A raised panel decorates the chest of a tin figure and covers a window in the wall behind it.

Requirements, from the panel's centre on the wall's outer face:
- The wall is 0.25 mm sheet. Its window is 24 wide and 18 high, centred 2.5 above the datum.
- The wall has four slots. Two lie flat, 3.7 × 0.6, at x = ±8.4 and 13.8 above the datum. Two stand upright, 0.6 × 3.7, at x = ±14.2 and 9 below it.
- Free wall: 17.5 to each side, 15.9 upward and 17.8 downward.
- It should read as a separate box from a metre away, and be coloured apart from the wall.
- A hand round the torso presses on it with up to 30 N.
- The wall can be reached from behind when it is fitted.
- 30,000 a year, for dry rooms.

To look like a box and stiffen itself, the panel needs walls of its own. A shallow draw in 0.25 mm DC01 gives them without open corners, and it is painted blue.

It measures 28.8 × 28 mm, so its walls stand over the slots and it covers the window with at least 2 mm to spare on every side. It is 3.5 mm proud. Corners of 1.5 and a front edge of 1 mm radius let the sheet flow at that depth and leave no sharp edge under the hand.

The rim is trimmed to leave four tabs, 3.4 mm wide, in line with the walls. They pass through the slots and fold inward, flat behind the wall. The upper pair lands on the strip above the window, the lower pair on the sheet beside and below it.

The grip goes down the drawn walls into the wall behind. The flat face may still give, so 30 N needs a test.

The part in build123d (millimetres):

```python
"""Chest panel. Origin: its centre on the wall's outer face; y points up the wall, z out of it."""

from math import cos, degrees, pi, radians, sin
from build123d import *

TIN = 0.25
TAB_W = 2.2
TAB_L = 1.6
TAB_R = 0.15
CHEST_W = 28.8
CHEST_H = 28
CHEST_PROUD = 3.5
CHEST_CORNER, CHEST_EDGE = 1.5, 1
CHEST_TAB_W, CHEST_TAB_X, CHEST_TAB_DROP = 3.4, 8.4, 9


def polar(radius, angle, centre=(0, 0)):
    return centre[0] + radius * cos(radians(angle)), centre[1] + radius * sin(radians(angle))


def walk(start, heading, t, moves):
    """The middle line of a strip t thick. A move is a length, or (degrees to the left, inner radius). Gives (point, heading) at the start, and after each half move."""
    point, stations = start, [(start, heading)]
    for move in moves:
        for _ in range(2):
            if isinstance(move, tuple):
                side, radius = (90 if move[0] > 0 else -90), move[1] + t / 2
                centre = polar(radius, heading + side, point)
                heading += move[0] / 2
                point = polar(radius, heading - side, centre)
            else:
                point = polar(move / 2, heading, point)
            stations.append((point, heading))
    return stations


def strip(start, heading, t, moves):
    """The section of a bent strip."""
    stations = walk(start, heading, t, moves)
    left, right = ([polar(t / 2, way + side, point) for point, way in stations] for side in (90, -90))
    with BuildSketch() as section:
        with BuildLine():
            for face in (left, right):
                for i, move in enumerate(moves):
                    if isinstance(move, tuple):
                        ThreePointArc(*face[2 * i:2 * i + 3])
                    else:
                        Line(face[2 * i], face[2 * i + 2])
            Line(left[0], right[0])
            Line(left[-1], right[-1])
        make_face()
    return section.sketch


def bend_plane(at, along, toward):
    """The plane of a strip that starts at `at`, runs `along` and has `toward` on its left."""
    return Plane(origin=at, x_dir=along, z_dir=Vector(along).cross(Vector(toward)))


def tab_blank(through, length=TAB_L, t=TIN, radius=TAB_R):
    """The length of a tab before it is folded."""
    return through - radius + pi / 2 * (radius + t / 2) + length


def tab(at, along, toward, through, folded, width=TAB_W, length=TAB_L, t=TIN, radius=TAB_R, wall_radius=None):
    """A tab that passes `through` so far and is folded flat behind. On a round wall it follows the wall's curve."""
    plane = bend_plane(at, along, toward)
    moves = [through - radius, (90, radius), length] if folded else [tab_blank(through, length, t, radius)]
    with BuildPart() as lug:
        if wall_radius:
            axis, spread = Axis(Vector(at) + Vector(toward) * wall_radius, along), degrees(width / wall_radius)
            revolve((plane * strip((0, 0), 0, t, moves)).rotate(axis, -spread / 2), axis, spread)
        else:
            extrude(plane * strip((0, 0), 0, t, moves), width / 2, both=True)
    return lug.part


def chest_form(inset, reach=0.0):
    with BuildPart() as form:
        with BuildSketch(Plane.XY.offset(-reach)):
            RectangleRounded(CHEST_W - 2 * inset, CHEST_H - 2 * inset, CHEST_CORNER - inset)
        extrude(amount=reach + CHEST_PROUD - inset)
        fillet(form.edges().group_by(Axis.Z)[-1], CHEST_EDGE - inset)
    return form.part


folded = True

with BuildPart() as panel:
    add(chest_form(0))
    add(chest_form(TIN, 1), mode=Mode.SUBTRACT)
    for hand in (-1, 1):
        add(tab((hand * CHEST_TAB_X, (CHEST_H - TIN) / 2, 0), (0, 0, -1), (0, -1, 0), TIN, folded, CHEST_TAB_W))
        add(tab((hand * (CHEST_W - TIN) / 2, -CHEST_TAB_DROP, 0), (0, 0, -1), (-hand, 0, 0), TIN, folded, CHEST_TAB_W))

result = panel.part
```
